The robot's upper arm is an iron channel with the cable sleeve lying inside. I need something to close its open side, so that the sleeve and air tubes can't be snagged or knocked.

Lengths are from the shoulder axis, widths from the arm's centreline. The channel's rim is milled flat from 121 to 473 mm. It is 110 mm wide outside and 93 mm between the walls; below 175 mm it flares toward the shoulder, to 130 and 113 mm at its end. Four M4 threads wait at ±50 mm, at 175 and 420 mm. Two sleeve clamps, each 30 mm long, sit at 170 and 410 mm with their tops 1 mm below the rim. Sleeve and tubes leave at both ends, so these stay open.

It carries no load except a knock or a leaning hand. It comes off whenever a cable is changed. 300 a year.

With the clamps only 1 mm below the rim, nothing may hang down inside, so the cover is a plain flat sheet without folds or ribs. Mild steel, 2 mm thick, spans the 93 mm between the walls, and some 105 mm at the cover's shoulder end, and shrugs off knocks. It is laser cut and powder coated.

At 108 mm wide it stays about 1 mm inside the rim's edges, and up to 9 mm where the rim flares, so no sharp border stands proud. Along the arm it runs from 131 to 458 mm at its longer side and from 147 to 442 mm at the other, with both ends cut at a slant. Both clamps are covered, and the sleeve is free beyond them.

Four 4.5 mm holes match the threads. Four screws are all a fitter has to undo. Corners are rounded to 2 mm.

The part in FreeCAD (millimetres):

```python
"""Arm cover."""

import FreeCAD as App
import Part
from FreeCAD import Vector

CLEARANCE = {3: 3.4, 4: 4.5, 5: 5.5, 6: 6.6, 8: 9, 10: 11, 16: 18}


def grid(us, vs):
    return tuple((u, v) for u in us for v in vs)


SHEET = 2
ARM_COVER = ((-54, 147), (54, 131), (54, 458), (-54, 442))
ARM_COVER_BOLTS = grid((-50, 50), (175, 420))

corners = [Vector(u, v, 0) for u, v in ARM_COVER]
outline = Part.makePolygon(corners + corners[:1])
plate = Part.Face(outline).extrude(Vector(0, 0, SHEET))
plate = plate.makeFillet(2, [e for e in plate.Edges if e.BoundBox.ZLength > SHEET / 2])

holes = [Part.makeCylinder(CLEARANCE[4] / 2, SHEET + 2, Vector(u, v, -1)) for u, v in ARM_COVER_BOLTS]

result = plate.cut(holes)
Part.show(result)
```
